Support pins on a press fixture are screwed to height in an aluminium plate, then locked by this nut, which is run down the pin and tightened on a washer.

What it must do:
- Fit an M16 x 2 pin, and start easily from either end. Above its thread the pin has a plain shank, 14.6 mm thick, which must be able to sink up to 17 mm into the nut.
- Sit on a hardened washer, 300 HV, with a 17 mm bore and 30 mm outside. Nothing may project beyond the washer, as the next nut's washer can be 5.5 mm away.
- Pass on 65.3 kN, the pin's whole share of the pressing force, in case the plate's thread takes none.
- Surround the pin for at least 28 mm above the washer, to steady it against tilting.
- Stay under 45 mm tall, clear of the casting above.
- Turn with an ordinary open spanner, in oil and damp.

The yearly need is 6,000.

A standard M16 nut is about 15 mm tall, too short to steady the pin, so this one is made specially at 32 mm. The thread runs from end to end, but in the upper 17 mm its core is opened to 14.8 mm, so that the pin's plain shank can sink in and is guided. This end must be up: upside down, the 13.8 mm core of the other end stops the shank, and the nut can jam there before it reaches the washer. The two ends would otherwise look alike, so a ring groove 1 mm wide and 0.5 mm deep, at 20 mm diameter, marks the upper face. The lower face, which is the seat, stays whole.

The body is a 22 mm hexagon, about 25 mm over its corners, and stays inside the 30 mm washer. Both ends have their corners chamfered at 30 degrees. Both mouths are countersunk to 17.5 mm so that the pin starts easily.

That leaves a seat from 17.5 to 22 mm across, 140 mm² in area. The full 65.3 kN presses on it with 468 MPa. Plain soft steel would yield, and C45 in its ordinary quenched and tempered state, which yields at 430 to 490 MPa in this size, leaves no margin. So the nut is C45, quenched and tempered to 300 to 350 HV, which yields above 650 MPa.

Stock hexagon bar gives the spanner flats without milling. The bar is sawn, turned from both ends, hardened, tumbled and blackened. The cost of the slim hexagon is its narrow seat, which relies on the hard washer.

The part in FreeCAD (millimetres):

```python
"""Lock nut."""

from math import cos, radians, tan

import FreeCAD as App
import Part
from FreeCAD import Vector

THREAD_D = 16
MOUTH_D = 17.5  # 90 degree countersink of every M16 hole
NUT_AF, NUT_H = 22, 32  # slimmer and taller than a standard nut
RING_D, RING_W, RING_DEPTH = 20, 1, 0.5  # groove that marks the upper face, where the core is opened


def hexagon(across_flats, height):
    """A hexagon with its corners chamfered at 30 degrees on both ends."""
    flat, corner = across_flats / 2, across_flats / 2 / cos(radians(30))
    points = [
        Vector(corner * cos(radians(a)), corner * cos(radians(a - 90)), 0)
        for a in range(0, 360, 60)
    ]
    body = Part.Face(Part.makePolygon(points + points[:1])).extrude(Vector(0, 0, height))

    # two 30 degree cones that meet at mid-height, well outside the corners
    reach = flat + height / 2 / tan(radians(30))
    profile = Part.makePolygon([
        Vector(0, 0, 0),
        Vector(flat, 0, 0),
        Vector(reach, 0, height / 2),
        Vector(flat, 0, height),
        Vector(0, 0, height),
        Vector(0, 0, 0),
    ])
    envelope = Part.Face(profile).revolve(Vector(0, 0, 0), Vector(0, 0, 1), 360)
    # keep the seam at the middle of a flat, off the chamfered corners
    envelope.rotate(Vector(0, 0, 0), Vector(0, 0, 1), 30)
    return body.common(envelope)


nut = hexagon(NUT_AF, NUT_H)
nut = nut.cut(Part.makeCylinder(THREAD_D / 2, NUT_H))

mouth = (MOUTH_D - THREAD_D) / 2
nut = nut.cut(Part.makeCone(MOUTH_D / 2, THREAD_D / 2, mouth))
nut = nut.cut(Part.makeCone(THREAD_D / 2, MOUTH_D / 2, mouth, Vector(0, 0, NUT_H - mouth)))

ring_base = Vector(0, 0, NUT_H - RING_DEPTH)
ring = Part.makeCylinder((RING_D + RING_W) / 2, RING_DEPTH, ring_base).cut(
    Part.makeCylinder((RING_D - RING_W) / 2, RING_DEPTH, ring_base)
)
nut = nut.cut(ring)

result = nut
Part.show(result)
```
